Design the main member of a trolley's removable end frame. It holds back the cartons and carries the push handle.

Heights are from the foot of the frame. Two sockets, bore 25.6 mm and axes 345 mm apart, take its legs; they have drilled floors at 0 and mouths at 95. Bolts from below pull on a plug inside each leg and clamp the leg's end face to the socket floor, so that face must stay free of paint. A vertical 25 mm bar joins the frame's top at mid-width. The load floor's top is at 113. The frame must hold a stack at least 900 mm high and stay below 1,333.

A hollow handle joins both legs at 873, on the outward side. Once joined it is sealed unless your part vents it, and the frame is oven-cured afterwards. The user pushes or pulls it with 220 N. Two frames a trolley, 4,000 a year.

Each leg takes 110 N at 873 mm, at most 96 N m at the foot. A 25 mm tube suits the sockets, and with a 1.5 mm wall it has 614 mm³, so the stress is 156 MPa. S355-grade steel tube carries that with a factor above two.

One tube bent twice makes both legs and the top, with no joint at the corners. Both bends have a 75 mm radius, three diameters, so the bender needs one tool. The top's outer edge is at 1,133 mm, which gives 1,020 mm above the load floor.

A 4 mm hole through one leg's outward wall at 873 mm lies under the handle's end and lets its hollow breathe during welding and curing. The tube's end faces are masked from the powder coat.

The part in OpenSCAD (millimetres):

```openscad
/*
Hoop, drawn lying down: x is the height above its foot, and -z points outward.

HEIGHT, DECK_TOP, RAIL_TOP, HANDLE_Z and HOOP_Z are heights above the ground; the foot stands at LEG_Z, 167 mm up.
*/

$fn = 96;

WIDTH = 375;
HEIGHT = 1300;
DECK_T = 18;
DECK_TOP = 280;
RAIL_TOP = DECK_TOP - DECK_T;
TUBE_D = 25;
HOOP_R = 75;
HANDLE_Z = 1040;
TUBE_T = 1.5;
VENT_D = 4;
SOCKET_D = 30;
SOCKET_L = 95;
LEG_Y = (WIDTH - SOCKET_D) / 2;
LEG_Z = RAIL_TOP - SOCKET_L;
HOOP_Z = HEIGHT - TUBE_D / 2;
eps = 0.01;

module tube_section() {
    difference() {
        circle(d = TUBE_D);
        circle(d = TUBE_D - 2 * TUBE_T);
    }
}

// Tube bent to a U in the xy plane, with its ends at x = start.
module bent_u(start, reach, radius) {
    for (m = [0, 1])
        mirror([0, m, 0]) {
            // Leg
            translate([start, LEG_Y, 0])
                rotate([0, 90, 0])
                    linear_extrude(height = reach - radius - start + eps)
                        tube_section();

            // Bend
            translate([reach - radius, LEG_Y - radius, 0])
                rotate_extrude(angle = 90, $fn = 192)
                    translate([radius, 0])
                        tube_section();
        }

    // Crossbar
    translate([reach, 0, 0])
        rotate([90, 0, 0])
            linear_extrude(height = 2 * (LEG_Y - radius + eps), center = true)
                tube_section();
}

// Vent for the handle's hollow, under one of its ends
module vent() {
    translate([HANDLE_Z - LEG_Z, -LEG_Y, -TUBE_D])
        cylinder(d = VENT_D, h = TUBE_D);
}

difference() {
    bent_u(0, HOOP_Z - LEG_Z, HOOP_R);
    vent();
}
```
